Housing and air cylinder of a two-jaw swing gripper, 1,000 a year. Datum: front face, x = 0 on the cylinder's axis; y across, z up; mm.
- Jaws, 15.9 thick, swing out sideways on 6 × 40 dowels at x 18, y ±25; 1,190 N each.
- Yoke, 39 × 15.8, reaches back to x 36.7, or 1.4 further on overrun.
- Rod 12; bush 18 × 10; seal 16 × 2.4.
- Piston bore 32, from x 53.5 to a cover at 102.5; its 34 flange starts at 108.6, its circlip (34 × 1.5) at 110.5. 8 bar.
- G1/8 fittings on the +y side, x 52 and 100.
- Rear plate: M6 at y ±24, z ±11; 9 × 4 sleeves on two opposite corners.
- Either wide face: M6 at x 63, y ±24.
- Flush front guard, 23.6 × 21.6 × 1.2; ears 9.6 wide to z ±17.8, 2.5 deep at M3 screws, z ±13.
- 4 mm round switches along both wide faces, y ±13.

The switches need long undercut grooves, so I extrude a solid 64 × 40 section in 6061 with the grooves in it, saw it to 115 mm and machine the rest. Hard anodising protects the slot and the bore.

The jaw slot is 16 high, which leaves the jaws 0.1 mm of play, and 38.5 deep, which clears the yoke by 0.4 mm at full overrun. The 15 mm wall behind it holds the bush (10), an open seal seat that the bush closes (3) and a 2 mm lip. The cylinder, these seats and the rod's hole are all bored from the rear.

Each dowel hole is 6.02 in the upper cheek and 5.98 in the lower, so the press loads one cheek only and cannot close the slot.

Drillings of 2 mm at x 54.8 and 101 lead from the ports into the two ends of the cylinder. Under the switch grooves 3.4 mm of wall remains, which 8 bar loads to about 4 MPa.

CAD program (CadQuery, mm):

```python
"""Body."""

import math
import cadquery as cq

BODY_L, BODY_W, BODY_H, BODY_R = 115, 64, 40, 1
SLOT_W, SLOT_DEPTH = 16, 38.5
PIVOT_X, PIVOT_Y, PIVOT_D, PIVOT_MOUTH = 18, 25, 6, 0.5
GROOVE_Y, GROOVE_D, GROOVE_SINK, GROOVE_MOUTH, GROOVE_FLARE = 13, 4.3, 2.8, 3.2, 0.3  # C-slot for 4 mm round switches
LINE_Y, LINE_W, LINE_DEPTH = 7, 1.5, 0.3  # two fine lines frame the label strip
MOUNT_X, MOUNT_Y, RECESS_D, RECESS_DEPTH = 63, 24, 11, 3
MOUNT_TAP = 15  # M6 from both wide faces
REAR_Y, REAR_Z, REAR_TAP, REAR_DRILL = 24, 11, 13, 16  # four M6 in the rear face
PORT_XS = (52, 100)
PORT_D = 9.73
PORT_CORE = 8.8
PORT_TAP, PORT_DRILL = 8, 10
DUCT_XS, DUCT_D = (54.8, 101), 2  # from the ports into the two ends of the bore
LEAD_IN = 0.3  # chamfer at the mouths of holes
PIVOT_PRESS = 0.02
SLEEVE_PRESS = 0.04
PIVOT_SLIP = 0.02
DRILL_POINT = 140
M3 = 3
M3_CORE = 2.5
M6 = 6
M6_CORE = 5
M6_MOUTH = 6.6
BORE_D = 32
BORE_X = 53.5
MOUTH_D, MOUTH_X, BORE_LEAD = 34, 108.5, 0.6  # seat of the cover, with a 30 degree lead-in for the seals
CLIP_X = 110.5
CLIP_SLOT = 1.6
CLIP_GROOVE = 35.7
BUSH_D, BUSH_L = 18, 10  # sintered bush, ISO 2795, in an H7 seat in the cylinder's floor
ROD_HOLE = 12.4
GLAND_W, GLAND_D = 3, 16  # open seat of the rod seal, which the bush closes
SLEEVE_D = 9
SLEEVE_SEAT = 2.2
GUARD_W, GUARD_H, GUARD_R, GUARD_T = 24, 22, 4.5, 1.2  # its recess, whose ledges carry it above and below the slot
EAR_W = 10
EAR_T = 2.5
EAR_Z = 13
GUARD_TAP = 9.5
GUARD_DRILL = 11
SIDES = (1, -1)
MOUNTS = [(MOUNT_X, side * MOUNT_Y) for side in SIDES]
PIVOTS = [(PIVOT_X, side * PIVOT_Y) for side in SIDES]
REAR_HOLES = [(a * REAR_Y, b * REAR_Z) for a in SIDES for b in SIDES]
REAR_SLEEVES = [(side * REAR_Y, side * REAR_Z) for side in SIDES]


def point_length(d):
    return d / 2 / math.tan(math.radians(DRILL_POINT / 2))


def turned(points):
    """A solid of revolution about z through (radius, z) points."""
    return cq.Workplane("XZ").polyline(points).close().revolve(360, (0, 0, 0), (0, 1, 0))


def hole(*steps, mouth=0.0, point=False):
    """The room of a stepped hole, down from z = 0: (diameter, depth) of each step, a chamfered mouth, a drill's point."""
    first = steps[0][0] / 2
    points, top = [(0, 0), (first + mouth, 0)], mouth
    for d, depth in steps:
        points += [(d / 2, -top)] * bool(top) + [(d / 2, -depth)]
        top = depth
    return turned(points + [(0, -top - point * point_length(steps[-1][0]))])


def placed(tool, plane, points=((0, 0),)):
    """Copies of a tool at points of a plane, with its z along the plane's normal."""
    return cq.Workplane(plane).pushPoints(points).eachpoint(lambda loc: tool.val().moved(loc), True)


def both_faces(thickness):
    """The upper and the lower face of a piece that lies about z = 0, each looking outward."""
    return [cq.Plane((0, 0, side * thickness / 2), (1, 0, 0), (0, 0, side)) for side in SIDES]


def body_section():
    """The extruded section, with the body's width across and its thickness up."""
    section = cq.Sketch().rect(BODY_W, BODY_H).vertices().fillet(BODY_R).reset()
    for end in SIDES:  # the underside is like the top
        turn = 180 if end > 0 else 0
        section = (
            section
            .push([(side * GROOVE_Y, end * (BODY_H / 2 - GROOVE_SINK)) for side in SIDES])
            .circle(GROOVE_D / 2, mode="s")
            .reset()
            .push([(side * GROOVE_Y, end * BODY_H / 2) for side in SIDES])
            .rect(GROOVE_MOUTH, 2 * GROOVE_SINK, mode="s")
            .reset()
            .push([(side * GROOVE_Y, end * (BODY_H - GROOVE_FLARE) / 2) for side in SIDES])
            .trapezoid(GROOVE_MOUTH + 2 * GROOVE_FLARE, GROOVE_FLARE, 45, angle=turn, mode="s")
            .reset()
            .push([(side * LINE_Y, end * (BODY_H - LINE_DEPTH) / 2) for side in SIDES])
            .trapezoid(LINE_W, LINE_DEPTH, 60, angle=turn, mode="s")
            .reset()
        )
    return section


section = body_section()
front = cq.Plane((0, 0, 0), (0, -1, 0), (-1, 0, 0))
rear = cq.Plane((BODY_L, 0, 0), (0, 1, 0), (1, 0, 0))
bore_floor = cq.Plane((BORE_X, 0, 0), (0, 1, 0), (1, 0, 0))
port_side = cq.Plane((0, BODY_W / 2, 0), (1, 0, 0), (0, 1, 0))
lead_l = BORE_LEAD / math.tan(math.radians(30))
cylinder = turned([
    (0, 0), (MOUTH_D / 2 + LEAD_IN, 0), (MOUTH_D / 2, -LEAD_IN), (MOUTH_D / 2, MOUTH_X - BODY_L), (BORE_D / 2 + BORE_LEAD, MOUTH_X - BODY_L),
    (BORE_D / 2, MOUTH_X - lead_l - BODY_L), (BORE_D / 2, BORE_X - BODY_L), (0, BORE_X - BODY_L)])
bush_seat = hole((BUSH_D, BUSH_L), mouth=LEAD_IN)
gland = hole((GLAND_D, GLAND_W), (ROD_HOLE, BORE_X - BUSH_L - SLOT_DEPTH), mouth=LEAD_IN)
mount = hole((RECESS_D, RECESS_DEPTH), (M6_CORE, BODY_H / 2), mouth=LEAD_IN)
mount_thread = hole((M6, MOUNT_TAP - RECESS_DEPTH), mouth=(M6_MOUTH - M6) / 2)
pivots = [hole((PIVOT_D + fit, BODY_H / 2), mouth=PIVOT_MOUTH) for fit in (PIVOT_SLIP, -PIVOT_PRESS)]
rear_thread = hole((M6, REAR_TAP), (M6_CORE, REAR_DRILL), mouth=LEAD_IN, point=True)
sleeve_seat = hole((SLEEVE_D - SLEEVE_PRESS, SLEEVE_SEAT), mouth=LEAD_IN)
port = hole((PORT_D, PORT_TAP), (PORT_CORE, PORT_DRILL), mouth=LEAD_IN)
guard_thread = hole((M3, GUARD_TAP), (M3_CORE, GUARD_DRILL), point=True)

body = (
    cq.Workplane("YZ")
    .placeSketch(section)
    .extrude(BODY_L)
    .cut(cq.Workplane("XY").box(2 * SLOT_DEPTH, BODY_W, SLOT_W))
    .edges(cq.selectors.BoxSelector((-1, -BODY_W, -SLOT_W / 2 - 1), (1, BODY_W, SLOT_W / 2 + 1)))
    .chamfer(LEAD_IN)
)
body = (
    body
    .cut(placed(cylinder, rear))
    .cut(placed(rear_thread, rear, REAR_HOLES))
    .cut(placed(sleeve_seat, rear, REAR_SLEEVES))
    .cut(cq.Workplane("YZ", origin=(CLIP_X, 0, 0)).circle(CLIP_GROOVE / 2).extrude(CLIP_SLOT))
    .cut(placed(bush_seat, bore_floor))
    .cut(placed(gland, bore_floor, [(0, 0, -BUSH_L)]))
)

# the guard and its ears lie flush
guard = cq.Workplane("YZ").rect(GUARD_W, GUARD_H).extrude(GUARD_T).edges("|X").fillet(GUARD_R)
ears = cq.Workplane("YZ").slot2D(2 * EAR_Z + EAR_W, EAR_W, 90).extrude(EAR_T)
body = body.cut(guard).cut(ears).cut(placed(guard_thread, front, [(0, side * EAR_Z) for side in SIDES]))

for face, pivot in zip(both_faces(BODY_H), pivots):
    body = (
        body
        .cut(placed(pivot, face, PIVOTS))
        .cut(placed(mount, face, MOUNTS))
        .cut(placed(mount_thread, face, [(x, y, -RECESS_DEPTH) for x, y in MOUNTS]))
    )

ducts = (
    cq.Workplane(port_side)
    .pushPoints([(x, 0) for x in DUCT_XS])
    .circle(DUCT_D / 2)
    .extrude(-((BODY_W - BORE_D) / 2 + DUCT_D))
)
body = body.cut(placed(port, port_side, [(x, 0) for x in PORT_XS])).cut(ducts)

result = body
```
